Job: the pinion on a motor shaft that drives the roll axis of a robot's wrist. Distances run forward from the front face of the shaft's bearing.

- Shaft: 10 mm, ending at 27.5 mm, with a 3 mm cross hole at 11.5 mm.
- Bearing: inner ring 10 mm bore, 13.8 mm outside. The pinion must hold it against the shaft's collar without touching the circlip round it, which is 19 mm inside and 1 mm thick.
- Mating wheel: module 1, 47 teeth, 20°, from 17.5 to 27.5 mm, 38 mm from the shaft's axis.
- On assembly the pinion passes another wheel on that same axis, 44 mm across its tips.
- Peak torque 1.6 N m, reversing, at 5,800 rpm, in grease.
- Quantity: 1,500 a year.

With a 38 mm centre distance and module 1, the pinion has 2 × 38 − 47 = 29 teeth and a tip circle of 31 mm. It passes the other wheel with 38 − 22 − 15.5 = 0.5 mm to spare, which is tight but only matters during assembly.

The teeth are 10 mm wide, to match the wheel. They carry 1.6 / 0.0145 = 110 N, so bending is slight; wear at 5,800 rpm is what counts. I therefore use case-hardened 16MnCr5, hobbed, with the bore ground to 10 mm.

Behind the teeth a 20 mm hub, 12 mm long, is cross drilled 3 mm through its middle for a pin. From there a 13.5 mm nose runs 5.5 mm back to the bearing. It presses on the inner ring alone and passes inside the circlip. Teeth, hub and nose are one turned piece, so no loose spacer is needed.

The model, in CadQuery:

```python
"""Pinion of the wrist's roll axis, A4.

The toothed end lies on z = 0, and z runs back to the bearing, whose front face is at z = 27.5.
"""

from math import acos, cos, degrees, pi, radians, sin, tan
import cadquery as cq

LEAD_IN = 0.5
WRIST_MODULE = 1
WRIST_PINION = 29
WRIST_FACE = 10
WRIST_HUB = 12
PINION_BEARING = 403.5
A4_GEAR_X = 421
SHAFT_D = 10
PIN_D = 3


def polar(radius, angle):
    return (radius * cos(radians(angle)), radius * sin(radians(angle)))


BACKLASH = 0.03
PINION_PIN = WRIST_FACE + WRIST_HUB / 2
PINION_LENGTH = A4_GEAR_X + WRIST_FACE - PINION_BEARING


def flank(module, teeth, backlash=BACKLASH):
    """Radii and half angles of a 20 degree involute tooth, from root to tip."""
    pitch = module * teeth / 2
    base, root, tip = pitch * cos(radians(20)), pitch - 1.25 * module, pitch + module
    involute = lambda r: tan(acos(base / r)) - acos(base / r)
    half = lambda r: degrees((pi * module / 2 - backlash) / (2 * pitch) + involute(pitch) - involute(max(r, base)))
    return [(r, half(r)) for r in (root, pitch - 0.2 * module, tip)]


def cut_teeth(body, module, teeth, face):
    side = flank(module, teeth)
    first = [polar(r, a) for r, a in side]
    second = [polar(r, 360 / teeth - a) for r, a in side]
    tip, tip_angle = side[-1]
    gap = (
        cq.Workplane("XY")
        .moveTo(*first[0])
        .threePointArc(first[1], first[2])
        .lineTo(*polar(tip * 1.05, tip_angle))
        .lineTo(*polar(tip * 1.05, 360 / teeth - tip_angle))
        .lineTo(*second[2])
        .threePointArc(second[1], second[0])
        .close()
        .extrude(face)
        .val()
    )
    gaps = cq.Workplane("XY").polarArray(0, 0, 360, teeth).eachpoint(lambda loc: gap.moved(loc))
    return body.cut(gaps)


pinion = (
    cq.Workplane("XY")
    .circle(WRIST_MODULE * (WRIST_PINION + 2) / 2)
    .extrude(WRIST_FACE)
    .edges("%CIRCLE")
    .chamfer(LEAD_IN)
    .faces(">Z")
    .workplane()
    .circle(20 / 2)
    .extrude(WRIST_HUB)
    .faces(">Z")
    .edges()
    .chamfer(LEAD_IN)
    .faces(">Z")
    .workplane()
    .circle(13.5 / 2)
    .extrude(PINION_LENGTH - WRIST_FACE - WRIST_HUB)
    .faces(">Z")
    .edges()
    .chamfer(LEAD_IN)
    .faces(">Z")
    .workplane()
    .hole(SHAFT_D)
    .edges("%CIRCLE")
    .edges(cq.selectors.RadiusNthSelector(0))
    .chamfer(LEAD_IN)
)
pinion = cut_teeth(pinion, WRIST_MODULE, WRIST_PINION, WRIST_FACE)
pinion = pinion.cut(
    cq.Workplane("XZ", origin=(0, 0, PINION_PIN)).circle(PIN_D / 2).extrude(30, both=True)
)

result = pinion
```
